Hotel guests take meals and parcels out of this open-topped container, which rides on a powered drawer's tray. Datum: tray's upper face, z up, x from the middle, front toward -y.

1. Contents: up to 15 kg, and a bag 300 mm wide, 230 mm deep and 200 mm high. One litre of spilled drink must stay inside.
2. The tray takes M4 screws at x ±150, y = -80 and 100. Three screw heads, 1.7 mm high, stand up along x = 0.
3. The drawer's door is carried in front. Its M4 threads are at x ±130, z = 50 and 195, on bosses that end at y = -130.9 and -133.4.
4. Room: x ±176 and y up to 223 below z = 40; x ±190 and y up to 232 above that; z up to 234.
5. Easy to wipe clean. 3,000 a year.

A seamless tub holds liquid and wipes clean, where a folded box would need sealed corners. So the bin is one ABS moulding with 2.5 mm walls. It is 350 mm square at the foot and 224 mm high, with 25 mm corner radii and a rounded floor edge.

The walls spread by 1 degree toward the rim for release from the mould. The front wall therefore follows the line on which the door's bosses end.

A shallow bead, raised 3.5 mm, runs along the middle of the floor and clears the tray's screw heads by about 1.8 mm. Above it 218 mm of depth remain for the bag.

One litre over 345 by 345 mm stands about 8 mm deep. The door's lower screw holes begin at about 48 mm, well above it. The four floor holes do lie under the liquid and need screws with sealing rings. The floor holes are moulded. The four door holes are drilled in a jig, so the tool needs no side core for the front wall.

The part in CadQuery (millimetres):

```python
"""Bin."""

import cadquery as cq

FAR = 320  # beyond the skin, in plan
SKY = 1040  # above it
CLEAR = {3: 3.4, 4: 4.5, 5: 5.5, 6: 6.6, 10: 11}  # ISO 273 medium
BIN, BIN_Y, BIN_R, BIN_WALL, BIN_DRAFT, BEAD = (350, 350, 224), 45, 25, 2.5, 1, (16, 3.5)
BIN_FLOOR_R, BEAD_R = 8, 3  # outside round the floor, and inside the bead's bends
BIN_FRONT = BIN_Y - BIN[1] / 2
BIN_SCREWS = [(x, y) for x in (-150, 150) for y in (-80, 100)]  # all can be reached from above when the drawer is out
DOOR_BOSSES = [(x, h) for x in (-130, 130) for h in (50, 195)]  # above the bin's underside


def bin_skin(inset=0):
    """The tub, which runs on past its rim; a bead along its floor clears the tray's screw heads."""
    outline = (
        cq.Sketch()
        .rect(BIN[0] - 2 * inset, BIN[1] - 2 * inset)
        .vertices()
        .fillet(BIN_R - inset)
    )
    w, h = BEAD[0] / 2 + 0.4 * inset, BEAD[1] + inset
    bead = (
        cq.Sketch()
        .polygon([(-w - 8, h - 8), (w + 8, h - 8), (w, h), (-w, h), (-w - 8, h - 8)])
        .vertices(">Y")
        .fillet(BEAD_R + inset)
    )
    skin = (
        cq.Workplane("XY", origin=(0, BIN_Y, inset))
        .placeSketch(outline)
        .extrude(BIN[2] + 10, taper=-BIN_DRAFT)
        .cut(cq.Workplane("XZ").placeSketch(bead).extrude(FAR, both=True))
    )
    # where the bead meets the floor
    skin = (
        skin.edges("|Y")
        .filter(lambda e: e.Center().z < inset + 0.1 and abs(e.Center().x) < BIN[0] / 4)
        .fillet(BEAD_R + BIN_WALL - inset)
    )
    # round the foot of the walls, over the bead's ends too
    return (
        skin.edges()
        .filter(
            lambda e: e.Center().z < h + 1
            and max(abs(e.Center().x), abs(e.Center().y - BIN_Y)) > BIN[0] / 2 - BIN_R
        )
        .fillet(BIN_FLOOR_R - inset)
    )


def bin_moulding():
    above = cq.Workplane("XY", origin=(0, 0, BIN[2])).rect(2 * FAR, 2 * FAR).extrude(SKY)
    screws = cq.Workplane("XY").pushPoints(BIN_SCREWS).circle(CLEAR[4] / 2).extrude(BIN[2], both=True)
    return bin_skin().cut(above).cut(bin_skin(BIN_WALL)).cut(screws)


door_holes = (
    cq.Workplane("XZ", origin=(0, BIN_FRONT - 10, 0))
    .pushPoints(DOOR_BOSSES)
    .circle(CLEAR[4] / 2)
    .extrude(-20)
)

result = bin_moulding().cut(door_holes)
```
